The front of a flooded thruster motor carries screw heads and a turning collar. This piece covers them and leads the water in smoothly. Distances run forward from the mount's front face.

- Mount: face 31.6 mm across, with a centring lip of 28.2 mm outside diameter, 1.5 mm high. The lip is open along both the x and y axes, 9 mm wide on x and 8.6 mm on y.
- Threads: two M2.5, at ±10.5 mm on y, starting 3 mm behind the face and 4.8 mm deep; the mount has clearance holes.
- Inside: four screw heads, 5.5 mm across and 3 mm high, on a 19 mm circle at 45°; a shaft and collar, 10 mm across, turning out to 5.1 mm.
- The front bearing runs on water, which must reach it through this piece.
- Depth 100 m, knocks against walls, sea water.
- It comes off for each bearing change.
- Make 5,000 a year.

Since water has to reach the bearing, the cone is a flooded shell and needs no strength against depth. It is moulded in polycarbonate with walls of about 1.8 mm and reaches 15 mm forward, which leaves 8 mm in front of the shaft's end.

Three slots on each side, 1.4 mm wide and 2.5 mm high, are cut into the rim along x, where the mount's lip is open. They run out at the rim, so the mould's core forms them without slides.

The hollow fits round the lip with 0.1 mm play a side. Two bosses on y stand in the other openings in the lip. M2.5 × 10 mm screws pass 3 mm of floor and 3 mm of mount, which leaves 4 mm in the thread. Their heads sit in wells from the front, so the cone comes off with one key. All the wells and hollows are drafted along the shaft.

CAD program (CadQuery, mm):

```python
"""Nose cone. The shaft's axis is z; the mount's front face lies at z = -20.5, and forward is -z."""

import math
import cadquery as cq

DRAFT, SHUT_OFF_DRAFT = 1.0, 3
SLOPE = math.tan(math.radians(DRAFT))
LEAD_IN = 0.4
HUB_R = 16
BLOCK_Z = 7
STRUT_ROWS = [(14.5, 5.4, 11.2), (17.2, 4.2, 9.8), (30.8, 4, 7.4)]  # the mount's struts: x, thickness, chord; the last x sets where the mount's hub is widest
STRUT_TIP_X = STRUT_ROWS[-1][0]
STRUT_SWEEP = math.tan(math.radians(45))
MOUNT_WIDEST = BLOCK_Z - (STRUT_TIP_X - HUB_R) * STRUT_SWEEP
WEB_LOW = -20.5
LIP_IN_R, LIP_R, LIP_HIGH = 12.9, 14.1, 1.5
SEAM_R = HUB_R - (MOUNT_WIDEST - WEB_LOW) * SLOPE
SPIGOT_PLAY = 0.1
NOSE_TIP, NOSE_WALL = -35.5, 1.8
NOSE_SCREW_Y, NOSE_FLOOR, NOSE_WELL_D, NOSE_BOSS_D = 10.5, 3, 5.2, 7.6
NOSE_SCREW_CLEAR = 2.9
VENTS, VENT_PITCH, VENT_WIDE, VENT_HIGH = 3, 3, 1.4, 2.5  # on each side
NOSE_HOLES = [(0, NOSE_SCREW_Y), (0, -NOSE_SCREW_Y)]


def nose_body(wall=0.0):
    """The nose's outer body or, with a wall, the room inside it."""
    r, tip = SEAM_R - wall, NOSE_TIP + wall
    deep = WEB_LOW - tip
    return (
        cq.Workplane("XZ")
        .moveTo(0, WEB_LOW)
        .lineTo(r, WEB_LOW)
        .bezier([(r - 0.4, WEB_LOW - 0.55 * deep), (0.45 * r, tip), (0, tip)], includeCurrent=True)
        .close()
        .revolve(360, (0, 0, 0), (0, 1, 0))
    )


def nose_wells():
    """The wells for the heads of the two nose screws, and their holes."""
    wells = (
        cq.Workplane("XY", origin=(0, 0, WEB_LOW - NOSE_FLOOR))
        .pushPoints(NOSE_HOLES)
        .circle(NOSE_WELL_D / 2)
        .extrude(NOSE_TIP - WEB_LOW, taper=-DRAFT)
    )
    holes = (
        cq.Workplane("XY", origin=(0, 0, WEB_LOW))
        .pushPoints(NOSE_HOLES)
        .circle(NOSE_SCREW_CLEAR / 2)
        .extrude(-NOSE_FLOOR)
    )
    return wells.union(holes)


def nose_room():
    """The hollow of the nose, less the screw bosses."""
    rim = cq.Workplane("XY", origin=(0, 0, WEB_LOW))
    lip = rim.circle(LIP_R + SPIGOT_PLAY).extrude(-LIP_HIGH - LEAD_IN, taper=DRAFT)
    bosses = (
        cq.Workplane("XY", origin=(0, 0, WEB_LOW))
        .pushPoints(NOSE_HOLES)
        .circle(NOSE_BOSS_D / 2)
        .extrude(NOSE_TIP - WEB_LOW, taper=-DRAFT)
    )
    return nose_body(NOSE_WALL).union(lip).cut(bosses)


def nose_vents():
    """The slots in the rim through which the nose floods and drains, and the bushes are flushed."""
    return (
        cq.Workplane("XY", origin=(0, 0, WEB_LOW))
        .rarray(2 * LIP_R, VENT_PITCH, 2, VENTS)
        .rect(2 * (HUB_R - LIP_IN_R), VENT_WIDE)
        .extrude(-VENT_HIGH, taper=SHUT_OFF_DRAFT)
    )


result = nose_body().cut(nose_room()).cut(nose_wells()).cut(nose_vents())
```
